The last gear in a toy robot's wheel drive turns the axle. It must survive a child pushing the robot along, which turns the train backwards with 63 N mm at this axle.

Heights in millimetres from the face of the axle's collar:
- The axle is steel, 2 thick and knurled here. The gear must turn with it and go on from its end.
- The driving pinion has 8 teeth of module 0.4 and 20°, shifted by +0.5. Its axis is 7.2 away and it is in reach from −0.2 to 4.8.
- The reduction is 3.5:1.
- On the pinion's axis turns a wheel 10.8 across, from 4.8 to 6.3.
- The lid's inner face is at 8.8. The gear must keep the axle from sliding outward against it.
- The case leaves a radius of 6.1 round the axle.
- Greased and closed in; 200,000 a year.

A ratio of 3.5 on 8 teeth means 28 teeth, with a shift of −0.5 to match the pinion at 7.2 mm. The gear is then 11.6 mm across, which fits the case.

The backward push sets the width. 63 N mm at the 5.6 mm pitch radius is 11 N on a tooth; 4 mm of width gives 11/(4 × 0.4 × 0.25), about 28 MPa. PA6 is tough enough for that, and 4 mm leaves 0.8 mm to the wheel above. The teeth flare into their roots.

A bore of 1.96 mm presses onto the knurl. From the hub a sleeve runs up to 8.6 mm, 0.2 mm short of the lid, and limits the axle's end play without a washer. It is only 3.2 mm thick at its end, because the neighbouring wheel passes 1.8 mm from the axle's centre.

Between hub and rim the gear is cored to a 1.5 mm web, so that it moulds evenly and stays round.

CAD program (CadQuery, mm):

```python
"""Output gear."""

import math
import cadquery as cq

PLAY = 0.1
TIGHT = 0.04
MODULE = 0.4
OUTPUT_TEETH = 28
SHIFT = 0.5
BACKLASH = 0.12
FACE_W = 1.5
OUTPUT_W = 4
ROOT_FILLET = 0.16
OUTPUT_Z = 0.7
GEAR_GAP = 0.8
SECOND_WHEEL_Z = OUTPUT_Z + OUTPUT_W + GEAR_GAP
FIRST_WHEEL_Z = SECOND_WHEEL_Z + FACE_W + GEAR_GAP
CASE_DEPTH = FIRST_WHEEL_Z + FACE_W + 2 * PLAY
AXLE_D = 2


def gear_outline(teeth, shift):
    """Involute teeth of 20 degrees, one of them on +x; the pinions' tips are cut back to keep a land. Under the base circle the flanks flare into the root."""
    pitch, alpha = MODULE * teeth / 2, math.radians(20)
    base, root, tip = pitch * math.cos(alpha), pitch + MODULE * (shift - 1.25), pitch + MODULE * (shift + (0.8 if shift > 0 else 1))
    thick = MODULE * (math.pi / 2 + 2 * shift * math.tan(alpha)) - BACKLASH / 2

    def flank(r, k, side, flare=0.0):
        roll = math.acos(min(base / r, 1))
        a = k * math.tau / teeth + side * (thick / 2 / pitch + math.tan(alpha) - alpha - math.tan(roll) + roll + flare / r)
        return r * math.cos(a), r * math.sin(a)

    flare = ROOT_FILLET / (2 if shift > 0 else 1)
    sketch = cq.Workplane("XY").moveTo(*flank(root, 0, -1, flare))
    for k in range(teeth):
        if k:
            sketch = sketch.lineTo(*flank(root, k, -1, flare))
        sketch = (
            sketch
            .threePointArc(flank((root + base) / 2, k, -1, flare / 5), flank(base, k, -1))
            .threePointArc(flank((base + tip) / 2, k, -1), flank(tip, k, -1))
            .lineTo(*flank(tip, k, 1))
            .threePointArc(flank((base + tip) / 2, k, 1), flank(base, k, 1))
            .threePointArc(flank((root + base) / 2, k, 1, flare / 5), flank(root, k, 1, flare))
        )
    return sketch.close()


length = CASE_DEPTH - OUTPUT_Z - 2 * PLAY

core_profile = (
    cq.Sketch()
    .polygon([(2.15, FACE_W), (3.6, FACE_W), (3.65, OUTPUT_W + 0.1), (2.1, OUTPUT_W + 0.1), (2.15, FACE_W)])
    .vertices("<Y")
    .fillet(0.3)
)
core = cq.Workplane("XZ").placeSketch(core_profile).revolve(360, (0, 0, 0), (0, 1, 0))

sleeve = cq.Solid.makeCone(
    3.2 / 2,
    3.2 / 2 + (length - 1) * math.tan(math.radians(0.6)),
    length - 1,
    cq.Vector(0, 0, length),
    cq.Vector(0, 0, -1),
)

result = (
    gear_outline(OUTPUT_TEETH, -SHIFT)
    .extrude(OUTPUT_W)
    .cut(core)  # cored between hub and rim
    .union(cq.Workplane(obj=sleeve))  # the sleeve limits the axle's end play
    .faces("<Z")
    .workplane(origin=(0, 0, 0))
    .cskHole(AXLE_D - TIGHT, AXLE_D - TIGHT + 2 * 0.25, 90)
)
```
